Please design the piece that holds a motor's front bearing against its shoulder.

Take the bearing's rear face as the datum, z rearward. The outer ring is 47 mm across; its flat face runs from 40 to 46 mm diameter. The bearing stands 0.15 mm proud of three screw faces around it, which are tapped M3 at radius 29.4, at 90°, 210° and 330°.

The shaft can push the bearing rearward with 98 N. The finished rotor, 41 mm across, magnetised and wrapped in 0.1 mm glass tape, is already in place when this piece is fitted, so the piece has to pass over it. The winding's insulation begins at z = 4, and nothing may touch it, screw heads included.

It works inside a closed motor at up to about 100 C. Yearly need: 50,000.

The bore has two limits: it must pass a 41 mm rotor and still cover a ring face that ends at 46. I take 42, which gives 0.5 mm of clearance a side and 2 mm of grip on the flat. The magnets pull a steel plate to one side, where its edge would scrape the tape. So it goes on over a brass sleeve with a 0.3 mm wall, which leaves 0.2 mm a side and is drawn off afterwards.

A flat ring with three ears does the job, so it is pierced and blanked from S355 and zinc plated. The load is light, 98 / 3 = 33 N a screw. The screw heads settle the thickness. With only 4 mm behind the bearing they have to be countersunk, and a 6.72 mm sink is 1.66 deep. In 2.5 mm plate that leaves 0.84 of straight hole under the cone, and 1.5 mm of air to the insulation.

The ears are 11 mm wide, which leaves 2.1 mm of metal round each sink, and they run into the 56 mm ring with 3 mm fillets. The plate is flat, so as the screws draw it towards their faces it nips the proud bearing.

The part in CadQuery (millimetres):

```python
"""Bearing plate."""

import math
import cadquery as cq

PLATE_T, PLATE_BORE, PLATE_D, PLATE_EAR = 2.5, 42, 56, 11
PLATE_SCREW_R = 29.4
PLATE_SCREW_ANGLE = 90
PLATE_SINK = 6.72
PLATE_FILLET = 3


def polar(radius, degrees):
    return radius * math.cos(math.radians(degrees)), radius * math.sin(math.radians(degrees))


# fillet centre beside an ear, seen with the ear on +x
disc_r, ear_r = PLATE_D / 2, PLATE_EAR / 2
centre_r, reach = disc_r + PLATE_FILLET, ear_r + PLATE_FILLET
disc_angle = math.degrees(math.acos((centre_r**2 + PLATE_SCREW_R**2 - reach**2) / (2 * centre_r * PLATE_SCREW_R)))
fillet_x, fillet_y = polar(centre_r, disc_angle)

# where the fillet meets the ear
touch_x = PLATE_SCREW_R + (fillet_x - PLATE_SCREW_R) * ear_r / reach
touch_y = fillet_y * ear_r / reach
touch_r, touch_angle = math.hypot(touch_x, touch_y), math.degrees(math.atan2(touch_y, touch_x))

flat = cq.Workplane("XY").moveTo(*polar(disc_r, PLATE_SCREW_ANGLE - 120 + disc_angle))
for k in range(3):
    ear = PLATE_SCREW_ANGLE + 120 * k
    flat = (
        flat.threePointArc(polar(disc_r, ear - 60), polar(disc_r, ear - disc_angle))
        .tangentArcPoint(polar(touch_r, ear - touch_angle), relative=False)
        .threePointArc(polar(PLATE_SCREW_R + ear_r, ear), polar(touch_r, ear + touch_angle))
        .tangentArcPoint(polar(disc_r, ear + disc_angle), relative=False)
    )

plate = (
    flat.close()
    .extrude(PLATE_T)
    .faces(">Z")
    .workplane(origin=(0, 0, 0))
    .hole(PLATE_BORE)
    .faces(">Z")
    .workplane(origin=(0, 0, 0))
    .polarArray(PLATE_SCREW_R, PLATE_SCREW_ANGLE, 360, 3)
    .cskHole(3.4, PLATE_SINK, 90)
)

result = plate
```
